Each fridge has two finned coils, one cold and one hot, and both get the same housing. It holds the coil, carries or faces two fans, and makes their air go through the fins.

Datum: the middle of the coil, at the housing's underside. The fin block is 248.6 long, 80 deep and 160 high, centred 82 up. Its 10 mm tubes stick out at both ends, 20 ahead of and behind the middle, at 22, 62, 102 and 142 up. Two 120 mm fans, 115.6 in the bore, stand against the front at 75 ahead, at ±61 and 82 up, with M4 screws 105 apart.

Fixing screws go down at ±100, 49 behind: M4 at the hot coil, 3.9 tapping screws at the cold one. A 6 mm probe enters the left end on the middle line, 122 up. Over the cold coil a roof lies at 164.5. That coil frosts and thaws, and its water must fall straight out below. We need 4,000 a year.

Wet, cold and carrying little load: aluminium 5052-H32, 1.2 thick, needs no coating. One laser-cut blank folds up into a floor, two end walls and a fan wall, all 164 high, so the roof closes the top with 0.5 to spare. The rear stays open for the air.

Between fan wall and fins the top would leak, so the fan wall turns in by 34 and ends 1 short of the fins. The floor has an opening of 236.6 x 84, larger than the fins' depth, and meltwater drops through; only the last 6 at each end drips on the floor's edge first. Behind it a strip 16 wide remains for the fixing screws.

Each end wall has eight holes of 10.2, and the tubes through them carry the coil. The left one has a 7 hole for the probe. The fan wall has two bores of 115.6 and eight 5.6 holes for M4 rivet bushes, since the sheet is too thin to tap.

The part in FreeCAD (millimetres):

```python
"""Coil shroud, drawn upside down: z = 0 is its underside and -z is up, so the coil's left end lies at +x.

The origin is the middle of the floor's outline, 8.5 ahead of the coil's middle; the front is at -y.
"""

import FreeCAD as App
import Part
from FreeCAD import Vector

CLEAR = 4.8
NUT_HOLE = 5.6
FIN_W = 80
FIN_T = 0.2
FIN_PITCH = 3.6
FINS = 70
COIL_L = (FINS - 1) * FIN_PITCH + FIN_T
COIL_PITCH = 40
COIL_END = 135
COIL_MID = 82
ROWS = [COIL_MID + (k - 1.5) * COIL_PITCH for k in range(4)]
SHROUD_T = 1.2
SHROUD_FRONT = -75
SHROUD_BACK = 58
FAN_T = 25
FAN_BORE = 115.6
FAN_HOLES = 105
PROBE_D = 6
PROBE_L = 85
POCKET_Z = ROWS[-1] - COIL_PITCH / 2
COIL_Y = -(SHROUD_FRONT + SHROUD_BACK) / 2  # middle of the coil, from the middle of the shroud
A = COIL_PITCH / 2
X, Y, Z = Vector(1, 0, 0), Vector(0, 1, 0), Vector(0, 0, 1)


def fold(outline, along, outer, inner, t, r):
    """Folded sheet with inside radius r. The bends are at the outer and inner corners, given by their places in the outline."""
    sheet = Part.Face(Part.makePolygon(outline + outline[:1])).extrude(along)
    for corners, radius in ((outer, r + t), (inner, r)):
        middles = [outline[k] + along * 0.5 for k in corners]
        edges = [e for e in sheet.Edges if any(e.CenterOfMass.distanceToPoint(m) < 0.01 for m in middles)]
        sheet = sheet.makeFillet(radius, edges)
    return sheet


def pierce(part, seats, axis, d, depth=20):
    """Holes through the seats, reaching by depth to both sides of them."""
    return part.cut([Part.makeCylinder(d / 2, 2 * depth, s - axis * depth, axis) for s in seats])


high = 2 * COIL_MID
t = SHROUD_T
w = COIL_L + 2 * t
h = SHROUD_BACK - SHROUD_FRONT
lip = -SHROUD_FRONT - FIN_W / 2 - 1
right, front, back = w / 2, -h / 2, h / 2
bend_x, bend_y = right - 2 * t, front + 2 * t  # where the flat of the deck ends

deck = Part.makeBox(2 * bend_x, back - bend_y, t, Vector(-bend_x, bend_y, -t))

# corner reliefs: the flanges end one sheet thickness before the bends beside them
y = bend_y + t
side = fold(
    [
        Vector(bend_x - 1, y, 0),
        Vector(right, y, 0),
        Vector(right, y, -high),
        Vector(right - t, y, -high),
        Vector(right - t, y, -t),
        Vector(bend_x - 1, y, -t),
    ],
    Vector(0, back - y, 0), [1], [4], t, t,
)
x = bend_x - t
fan_wall = fold(
    [
        Vector(-x, bend_y + 1, 0),
        Vector(-x, front, 0),
        Vector(-x, front, -high),
        Vector(-x, front + lip, -high),
        Vector(-x, front + lip, -high + t),
        Vector(-x, front + t, -high + t),
        Vector(-x, front + t, -t),
        Vector(-x, bend_y + 1, -t),
    ],
    Vector(2 * x, 0, 0), [1, 2], [5, 6], t, t,
)
p = deck.multiFuse([side, side.mirror(Vector(0, 0, 0), X), fan_wall]).removeSplitter()

p = pierce(p, [Vector(0, COIL_Y + y, -z) for y in (-A, A) for z in ROWS], X, 10.2, COIL_L)
p = pierce(p, [Vector(COIL_END - PROBE_L, COIL_Y, -POCKET_Z)], X, PROBE_D + 1, PROBE_L)

# the fins drip freely
window_w, window_h = COIL_L - 12, FIN_W + 4
p = p.cut(Part.makeBox(window_w, window_h, 8, Vector(-window_w / 2, COIL_Y - window_h / 2, -4)))

fans = [Vector(x, front, -COIL_MID) for x in (-61, 61)]
fan_screws = [f + Vector(x * FAN_HOLES / 2, 0, z * FAN_HOLES / 2) for f in fans for z in (-1, 1) for x in (-1, 1)]
p = pierce(p, fans, Y, FAN_BORE, 4)
p = pierce(p, fan_screws, Y, NUT_HOLE, FAN_T)
p = pierce(p, [Vector(x, back - 9, -t) for x in (-100, 100)], Z, CLEAR)

result = p
Part.show(result)
```
